A small motor turns the hollow input of a robot's forearm reducer by a toothed belt. The driven pulley is needed.

Datum: the input's axis and its end face, positive away from the reducer; mm.

- The input ends in a round of 33.97, 5.8 long, with six M3 threads on a 27.5 circle and a bore of 21. A tube of 20 runs through it and turns separately.
- Belt: HTD 3M, 6 wide, 56 teeth, its middle at +3.75. The motor's pulley has 24 teeth and flanges of 26 on both sides, 7 apart and centred on the belt; it stands 36.9 from this axis.
- The motor should turn about 1.58 times for each turn of the input.
- Up to 3,420 rpm and 1.5 N m.
- Dry, enclosed, starts and reverses constantly.
- Yearly need: 800.

24 × 1.58 gives 38 teeth, and so an outside diameter of 35.5 mm. Speed and reversals favour a light part, so it is turned from 6061-T6 and its teeth are milled. 

There is a single flange, 40 mm across, on the reducer's side. The motor's pulley already guides the belt on both sides. The toothed face runs from 0.75 to 7.75 mm, so the belt has 1 mm to spare at the open end. It has none at the flange: its edge lies at 3.75 − 3 = 0.75 mm and touches there. The motor's pulley lets it move 0.5 mm outward, so it can rub but is not pinched. The flange reaches back 2 mm as a collar, bored to 34 mm, that fits over the input's 33.97 mm round and centres the pulley.

Six M3 screws hold it. At 3.5 kN each they grip with 0.15 × 6 × 3,500 × 0.01375 = 43 N m, far above 1.5. Their holes leave 1 mm to the tooth grooves. The bore of 21.5 mm clears the tube.

CAD program (FreeCAD, mm):

```python
"""J4 pulley. On the hollow input of the J4 reducer."""

import math

import FreeCAD as App
import Part
from FreeCAD import Vector

CLEAR = {2: 2.4, 2.5: 2.9, 3: 3.4, 4: 4.5, 5: 5.5, 6: 6.6, 8: 9}
PILOT_H = 2  # depth of the collar that centres the pulley on the input
HOLLOW_BORE = 21
HOLLOW_IN_D = 34
HOLLOW_IN_PCD = 27.5
BELT_PITCH = 3
BELT_LAND = 0.38
LARGE_TEETH = 38
TOOTH_GAP_H, TOOTH_GAP_R, TOOTH_FLANK, TOOTH_TIP_R = 1.3, 0.95, 10, 0.3  # HTD 3M groove: depth, radius of its floor, flank angle, radius at the tips
PULLEY_FLANGE = 0.75
PULLEY_FACE = 7
Z = Vector(0, 0, 1)


def sin(angle):
    return math.sin(math.radians(angle))


def cos(angle):
    return math.cos(math.radians(angle))


def polar(r, angle):
    return r * cos(angle), r * sin(angle)


def ring(pcd, count):
    """A bolt circle whose holes straddle the x axis."""
    return [polar(pcd / 2, (k + 0.5) * 360 / count) for k in range(count)]


def turned(profile):
    """A profile of (radius, height) revolved about the z axis."""
    points = [Vector(r, 0, z) for r, z in profile]
    face = Part.Face(Part.makePolygon(points + points[:1]))
    return face.revolve(Vector(0, 0, 0), Z, 360)


def pulley_d(teeth):
    return round(teeth * BELT_PITCH / math.pi - 2 * BELT_LAND, 2)


def unit(vector):
    return Vector(vector).normalize()


def tooth_gap(teeth):
    """The outline of one HTD groove on the X axis: tip round, flank, floor, flank, tip round, mouth."""
    rim = pulley_d(teeth) / 2
    normal = Vector(-sin(TOOTH_FLANK), cos(TOOTH_FLANK), 0)
    along = Vector(cos(TOOTH_FLANK), sin(TOOTH_FLANK), 0)
    foot = Vector(rim - TOOTH_GAP_H + TOOTH_GAP_R, 0, 0) + normal * TOOTH_GAP_R
    beside = foot + normal * TOOTH_TIP_R
    tip = beside + along * (math.sqrt((rim - TOOTH_TIP_R) ** 2 - beside.dot(normal) ** 2) - beside.dot(along))
    upper = [foot, tip - normal * TOOTH_TIP_R, tip + unit(unit(tip) - normal) * TOOTH_TIP_R, unit(tip) * rim]
    lower = [Vector(point.x, -point.y, 0) for point in upper[::-1]]
    mouth = Part.makePolygon([upper[3], upper[3] * 1.05, lower[0] * 1.05, lower[0]])
    groove = [
        Part.Arc(*lower[:3]).toShape(),
        Part.LineSegment(*lower[2:]).toShape(),
        Part.Arc(lower[3], Vector(rim - TOOTH_GAP_H, 0, 0), foot).toShape(),
        Part.LineSegment(*upper[:2]).toShape(),
        Part.Arc(*upper[1:]).toShape(),
    ]
    return Part.Wire(groove + mouth.Edges)


def tooth_gaps(teeth, z0, z1):
    gap = Part.Face(tooth_gap(teeth)).extrude(Z * (z1 - z0))
    gap.translate(Z * z0)
    return [gap.rotated(Vector(0, 0, 0), Z, k * 360 / teeth) for k in range(teeth)]


def j4_pulley_profile(edge=0.3):
    """The steps of the pulley, each outer corner chamfered."""
    top = PULLEY_FLANGE + PULLEY_FACE
    flange, rim = (HOLLOW_IN_D + 6) / 2, pulley_d(LARGE_TEETH) / 2
    pilot, bore = HOLLOW_IN_D / 2, (HOLLOW_BORE + 0.5) / 2
    return [
        (flange - edge, -PILOT_H), (flange, -PILOT_H + edge),
        (flange, PULLEY_FLANGE - edge), (flange - edge, PULLEY_FLANGE),
        (rim, PULLEY_FLANGE),
        (rim, top - edge), (rim - edge, top),
        (bore + edge, top), (bore, top - edge),
        (bore, edge), (bore + edge, 0),
        (pilot, 0),
        (pilot, -PILOT_H + edge), (pilot + edge, -PILOT_H),
    ]


def j4_pulley_holes():
    """The screw holes."""
    depth = PULLEY_FLANGE + PULLEY_FACE + 0.5
    return [Part.makeCylinder(CLEAR[3] / 2, depth, Vector(x, y, -0.5)) for x, y in ring(HOLLOW_IN_PCD, 6)]


pulley = turned(j4_pulley_profile())
pulley = pulley.cut(j4_pulley_holes())
pulley = pulley.cut(tooth_gaps(LARGE_TEETH, PULLEY_FLANGE, PULLEY_FLANGE + PULLEY_FACE))

result = pulley
Part.show(result)
```
